A sewer robot's camera head must stay dry under 20 m of water, with a dome port and two lamps in its front. From the dome's centre on the front face: the dome has a flange of 78 x 4 mm on a 70 x 2 mm O-ring, under a guard ring of 92 mm with six M3 screws on 85 mm, two of them level with the centre; the lamps are 26 mm across and 14 mm deep, 68 mm to each side and 33 mm down, each under a plate with M3 screws 36 x 23 mm apart. Behind the dome goes a tilting camera unit 65.2 mm across and 46 mm deep, held from the front by two M3 screws, seen from there 18 mm left and 8 mm up, and 6 mm right and 20 mm up; a wiring module of 44 x 16 x 14 mm and an M12 x 1.5 cable socket in the back also need room. A bracket below has M4 holes 38 mm to each side, 10 and 50 mm behind the front, and a steel wall stands 64 mm behind the front, with a 20 mm hole for the cable socket, seen from the front 68 mm to the right and 43 mm down.

Two bar of water and several sealed openings call for one solid body with as few joints as possible. It is milled from 6061-T6, then painted on the outside, with the seal faces, lamp pockets and threads masked. At 63.5 mm deep it just clears the wall behind.

The front takes a 66 mm well for the camera, a stepped seat for the dome and its O-ring, and two lamp pockets. Water pressure pushes the dome onto its seat with about 800 N, so the seal tightens with depth.

A trough, 164 x 22 mm, is cut from below. It breaks into the bottom of the well, and a 6 mm hole from each lamp pocket meets it, so all leads reach the wiring module without crossing a seal. One gasketed plate closes it, on six M4 threads, four of which also take the bracket.

The outline is a 92 mm barrel over sloping shoulders, 196 mm wide, with 8.5 mm corners for the cutter. A small M3 port under the dome lets the closed head be tested for leaks.

CAD program (FreeCAD, mm):

```python
"""Camera housing, lying on its back. The origin is the dome's centre on the front face; z (UP) points out of the front, and y (BACK) points up once it is mounted."""

import math

import FreeCAD as App
import Part
from FreeCAD import Vector

RING_DEEP = 1.5
GASKET_W = 4.5
REBATE = 1.6
HEAD_X = 98
HEAD_DEEP = 63.5
HEAD_FOOT = -62
HEAD_EAVE = -15
BARREL_R = 46
LAMP_X = 68
LAMP_Y = -33
LAMP_D = 26
LAMP_DEEP = 14
BEZEL_SCREWS = (36, 23)
DOME_FLANGE = 78
DOME_FLANGE_T = 4
GUARD_PCD = 85
VENT_SCREW = (-28, -52)  # a sealing screw under the dome, where the head is tested for leaks
WELL_D, WELL_DEEP, TROUGH, TROUGH_Z, TROUGH_TOP = 66, 46, ((164, 22), 7), -31, -28
BASE_SCREWS = [(x, z) for x in (-38, 38) for z in (-10, -50)] + [(x, TROUGH_Z) for x in (-91.5, 91.5)]
HEAD_BULKHEAD = (68, -43)
HOLDER_SCREWS = ((-18, 8), (6, 20))
PITCH = {2: 0.4, 3: 0.5, 4: 0.7, 5: 0.8, 6: 1, 8: 1.25, 10: 1.5}
UP = Vector(0, 0, 1)
DOWN = Vector(0, 0, -1)
BACK = Vector(0, 1, 0)


def polar(r, angle, about=(0, 0)):
    return about[0] + r * math.cos(math.radians(angle)), about[1] + r * math.sin(math.radians(angle))


def ring(pcd, count, start=0):
    return [polar(pcd / 2, start + 360 * k / count) for k in range(count)]


def level(points, z):
    return [Vector(x, y, z) for x, y in points]


def drilled(points, along, d, depth, blind=False):
    return [(at, along, d, depth, 0, blind) for at in points]


def tapped(points, along, thread, depth, blind=False):
    d, pitch = thread if isinstance(thread, tuple) else (thread, PITCH[thread])
    return [(at, along, d, depth, pitch, blind) for at in points]


def core_d(d, pitch):
    return round(d - pitch + 0.01, 1)


def rounded(size, radius, depth):
    """A pocket of that size in x and z, going up from the foot of the head."""
    width, length = size
    box = Part.makeBox(width, depth, length, Vector(-width / 2, HEAD_FOOT, TROUGH_Z - length / 2))
    return box.makeFillet(radius, [e for e in box.Edges if e.BoundBox.YLength > depth / 2])


def drill(part, holes):
    """Cuts the holes. A blind one ends in the drill's point, three pitches past its thread."""
    tools = []
    for at, along, d, depth, pitch, blind in holes:
        r, end = d / 2, depth
        tools.append(Part.makeCylinder(r, depth, at, along))
        if blind and pitch:
            r = core_d(d, pitch) / 2
            tools.append(Part.makeCylinder(r, 3 * pitch, at + along * depth, along))
            end += 3 * pitch
        if blind:
            tools.append(Part.makeCone(r, 0, 0.6 * r, at + along * end, along))
    return part.cut(tools)


def widened(room, depth, by=GASKET_W):
    """The rebate round a room of that size and corner radius."""
    (width, length), radius = room
    return rounded((width + 2 * by, length + 2 * by), radius + by, depth)


LAMPS = [(s * LAMP_X, LAMP_Y) for s in (1, -1)]
BEZEL_HOLES = [(a * BEZEL_SCREWS[0] / 2, b * BEZEL_SCREWS[1] / 2) for a in (1, -1) for b in (1, -1)]
LAMP_SCREWS = [(x + a, y + b) for x, y in LAMPS for a, b in BEZEL_HOLES]
GUARD_SCREWS = ring(GUARD_PCD, 6, 0)
DOME_SEAT, DOME_GROOVE = DOME_FLANGE + 0.2, (69.6, 75, RING_DEEP)  # for a 70 x 2 O-ring
HEAD_FRONT = [
    *tapped(level(LAMP_SCREWS, 0), DOWN, 3, 6, True),
    *tapped(level(GUARD_SCREWS, 0), DOWN, 3, 8, True),
    *drilled(level(LAMPS, -LAMP_DEEP), DOWN, 6, 10, True),
    *tapped(level([VENT_SCREW], 0), DOWN, 3, 8, True),
    *drilled(level([VENT_SCREW], 0), DOWN, 2, 1 - TROUGH_Z - TROUGH[0][1] / 2, True),
]
WELL_HOLES = tapped(level(HOLDER_SCREWS, -WELL_DEEP), DOWN, 3, 7, True)
HEAD_BELOW = tapped([Vector(x, HEAD_FOOT, z) for x, z in BASE_SCREWS], BACK, 4, 11.5, True)
HEAD_BEHIND = tapped(level([HEAD_BULKHEAD], -HEAD_DEEP), UP, (12, 1.5), HEAD_DEEP + TROUGH_Z - TROUGH[0][1] / 2)


def head_outline():
    corner_r, cutter_r = 3, 8.5
    run = HEAD_X - (BARREL_R - 2)
    along = Vector(run, HEAD_EAVE, 0).normalize()  # down the right eave
    out = Vector(-HEAD_EAVE, run, 0).normalize()  # square to it
    eave = out.x * (BARREL_R - 2)  # from the origin to the eave's line

    # the rounded end of the eave
    x = HEAD_X - corner_r
    corner = Vector(x, (eave - corner_r - out.x * x) / out.y, 0)
    foot = Vector(HEAD_X, HEAD_FOOT, 0)
    wall_end = corner + Vector(corner_r, 0, 0)
    corner_mid = corner + (out + Vector(1, 0, 0)).normalize() * corner_r
    eave_start = corner + out * corner_r

    # the corners between barrel and eaves take the cutter's radius
    reach = BARREL_R + cutter_r
    cutter = out * (eave + cutter_r) + along * math.sqrt(reach**2 - (eave + cutter_r) ** 2)
    eave_end = cutter - out * cutter_r
    cutter_mid = cutter - (out + cutter * (1 / reach)).normalize() * cutter_r
    barrel = cutter * (BARREL_R / reach)

    def flip(p):
        return Vector(-p.x, p.y, p.z)

    right = [
        [foot, wall_end],
        [wall_end, corner_mid, eave_start],
        [eave_start, eave_end],
        [eave_end, cutter_mid, barrel],
    ]
    left = [[flip(p) for p in reversed(points)] for points in reversed(right)]
    pieces = right + [[barrel, Vector(0, BARREL_R, 0), flip(barrel)]] + left + [[flip(foot), foot]]
    edges = [(Part.Arc if len(p) == 3 else Part.LineSegment)(*p).toShape() for p in pieces]
    return Part.Face(Part.Wire(edges))


head = head_outline().translated(DOWN * HEAD_DEEP).extrude(UP * HEAD_DEEP)

inner, outer, deep = DOME_GROOVE
seat = -DOME_FLANGE_T
groove_floor = Vector(0, 0, seat - deep)
groove = Part.makeCylinder(outer / 2, deep, groove_floor).cut(Part.makeCylinder(inner / 2, deep, groove_floor))
head = head.cut(Part.makeCylinder(DOME_SEAT / 2, DOME_FLANGE_T, Vector(0, 0, seat)))
head = head.cut(groove)
head = head.cut(Part.makeCylinder(WELL_D / 2, WELL_DEEP, Vector(0, 0, -WELL_DEEP)))

for at in level(LAMPS, -LAMP_DEEP):
    head = head.cut(Part.makeCylinder(LAMP_D / 2, LAMP_DEEP, at))

# the wiring trough, and the rebate round its mouth
head = head.cut(rounded(*TROUGH, TROUGH_TOP - HEAD_FOOT))
head = head.cut(widened(TROUGH, REBATE))

head = drill(head, HEAD_FRONT + WELL_HOLES + HEAD_BELOW + HEAD_BEHIND)

result = head.removeSplitter()
Part.show(result)
```
